The tube of a single-acting hydraulic lift cylinder, 50 mm bore and 600 mm stroke, with oil under the piston at up to 180 bar.

Heights from the tube's lower end:
- Foot: a steel shoulder at 0, with a plug of 49.8 mm reaching up to 22. This joint must hold pressure for good.
- Piston seal: runs between 30 and 638.
- Gland: its flange rests on the tube's top at 757. It has a male thread M54 × 1.5 from 734 to 753, and a nose of 50.96 mm down to 703 that must be centred on the bore. A flat on the nose, 24 mm from the axis, runs from 703 to 728 and lets air past.
- A split clamp with a 60 mm bore grips the outside from 475 to 495.
- Air above the piston must escape.
- At full stroke the piston pushes on the gland with 35 kN.

Make 200 a year.

Tube is sold with a bore already honed to H8, so I start from S355 of 60 × 50 and machine only the ends. The wall of 5 mm sees 18 × 50 / (2 × 5) = 90 MPa at full pressure.

The lower end is bevelled 3.5 mm for one weld to the foot. It lies 30 mm below the seal's lowest place, so a slightly shrunken bore there does no harm.

At the top, a seat of 51 mm is bored true to the honed bore and centres the gland's nose; a thread alone would not. Above it come a relief of 54.4 mm and 24 mm of thread. The relief is the thinnest section, 503 mm², and the 35 kN end stop puts 70 MPa on it.

A 3 mm hole into the relief lets the air out, which comes up past the flat on the gland's nose. Between the thread and the honed bore, two tapers lead the piston's seal in without cutting it.

The model, in OpenSCAD:

```openscad
// Cylinder tube.

$fn = 96;

LIFT = 1200;
SEAT_Z = 32;
SEAT_T = 35;
BORE = 50;
TUBE_D = 60;
STROKE = LIFT / 2;
FOOT_Z = SEAT_Z + SEAT_T;
FOOT_H = 48;
FOOT_PLUG = 22;
WELD_BEVEL = 3.5;
PISTON_BODY = 46;
STOP_TUBE = 35;
TUBE_Z = FOOT_Z + FOOT_H;
PISTON_H = PISTON_BODY + STOP_TUBE;
GLAND_H = 54;
GLAND_THREAD = 54;
GLAND_PITCH = 1.5;
GLAND_THREAD_L = 24;
GLAND_CORE = round(10 * (GLAND_THREAD - 1.082 * GLAND_PITCH)) / 10;
GLAND_SEAT = BORE + 1;
PISTON_Z = TUBE_Z + FOOT_PLUG;
GLAND_Z = PISTON_Z + PISTON_H + STROKE;
TUBE_L = GLAND_Z + GLAND_H - TUBE_Z;
eps = 0.1;

// The half section of a turned piece from [diameter, z] corners.
module half_section(steps) {
    polygon([for (s = steps) [s[0] / 2, s[1]]]);
}

relief = GLAND_THREAD + 0.4;
thread = TUBE_L - GLAND_THREAD_L;
nose = TUBE_L - GLAND_H;

difference() {
    rotate_extrude()
        half_section([
            [BORE, 0],
            [TUBE_D - 2 * WELD_BEVEL, 0],
            [TUBE_D, WELD_BEVEL],
            [TUBE_D, TUBE_L],
            [GLAND_THREAD, TUBE_L],
            [GLAND_THREAD, thread],
            [relief, thread],
            [relief, thread - 4],
            // the seal enters over two lead-ins
            [GLAND_CORE, thread - 4],
            [GLAND_SEAT, thread - 8],
            [GLAND_SEAT, nose - 1],
            [BORE, nose - 4]
        ]);

    // breather
    translate([TUBE_D / 2 + eps, 0, thread - 2])
        rotate([0, -90, 0])
            cylinder(d = 3, h = 5 + eps);
}
```
